We need the moving half of a contactor's magnet, 200,000 a year. It pulls a plastic contact carrier back by 5 mm, a million times. Distances are behind the carrier's flat seat, at rest; y is measured along the magnet from its middle.

- Carrier: the seat is 8.8 mm wide along y, between two cheeks 15.4 mm apart. A 3.3 mm hole runs through both cheeks, 2.5 mm behind the seat at y = 0.
- Fixed core: 15 mm thick, with poles 10 mm wide at y = 0 and 6.5 mm wide at ±19.25. The outer faces lie at 26 mm; the centre one is 0.2 mm lower.
- Coil: 8,800 turns on 380 V, 50 Hz. The winding starts at 18 mm; its bore is at least 16 x 11 mm.
- A return spring, 21 mm outside and 19.3 mm inside, surrounds the centre pole and pushes forward at 5.5 mm.
- Closed, all springs together push forward with 17.2 N.
- Free room: 47 mm along y, 21 mm across, in 55 °C air.

Pull is scarce while the magnet is open, so the place of the air gap matters. The armature is an E, 21 mm high, whose legs face those of the core. At rest its centre leg already reaches 3 mm into the winding, so the centre gap lies inside the coil, where less flux leaks past.

It is a 15 mm stack of stamped electrical steel sheets, as a solid piece would carry eddy currents. Four rivets in the outer legs hold it. All three poles are ground in one plane, because the core already provides the centre gap.

The centre leg, 10 x 15 mm, clears the bore by at least 0.5 mm a side. The spring passes round it and bears on the 5.5 mm yoke.

A 3 mm hole grips a grooved pin that passes the cheeks. It lies on the centre line, where the flux parts. The 1 mm of steel in front of it sees at most 17.2 / (2 x 1 x 15) = 0.6 N/mm² from the springs. Cutting 4 mm off the front corners sheds moving mass where little flux runs.

The model, in build123d:

```python
"""Armature."""

from build123d import *

BOTH = (1, -1)
STACK = 15
CORE_L = 45
YOKE = 5.5
MID_LEG = 10
END_LEG = 6.5
ARMATURE_H = 21
PIN_D = 3
PIN_DOWN = 2.5
RIVET_D, RIVET_Y, RIVET_Z = 2, (CORE_L - END_LEG) / 2, (7, 11.8)
LEG_RIVETS = [(s * RIVET_Y, z) for s in BOTH for z in RIVET_Z]
CUT = Mode.SUBTRACT
UP = (Align.CENTER, Align.CENTER, Align.MIN)


def lamination(height, mid_height, rivets):
    """An E with its back on the x axis."""
    window = (CORE_L - MID_LEG) / 2 - END_LEG
    with BuildSketch(mode=Mode.PRIVATE) as sheet:
        Rectangle(CORE_L, height, align=UP[1:])
        chamfer(sheet.vertices().group_by(Axis.Y)[0], 4)
        with Locations(*[(s * (MID_LEG + window) / 2, YOKE) for s in BOTH]):
            Rectangle(window, height, align=UP[1:], mode=CUT)
        with Locations((0, mid_height)):
            Rectangle(MID_LEG, height, align=UP[1:], mode=CUT)
        with Locations(*rivets):
            Circle(RIVET_D / 2 + 0.05, mode=CUT)
    return sheet.sketch


stock = 0

sheet = lamination(ARMATURE_H + stock, ARMATURE_H + stock, LEG_RIVETS)
with BuildPart() as armature:
    with BuildSketch(Plane.YZ):
        add(sheet)
        with Locations((0, PIN_DOWN)):
            Circle(PIN_D / 2, mode=CUT)
    extrude(amount=STACK / 2, both=True)

result = armature.part
```
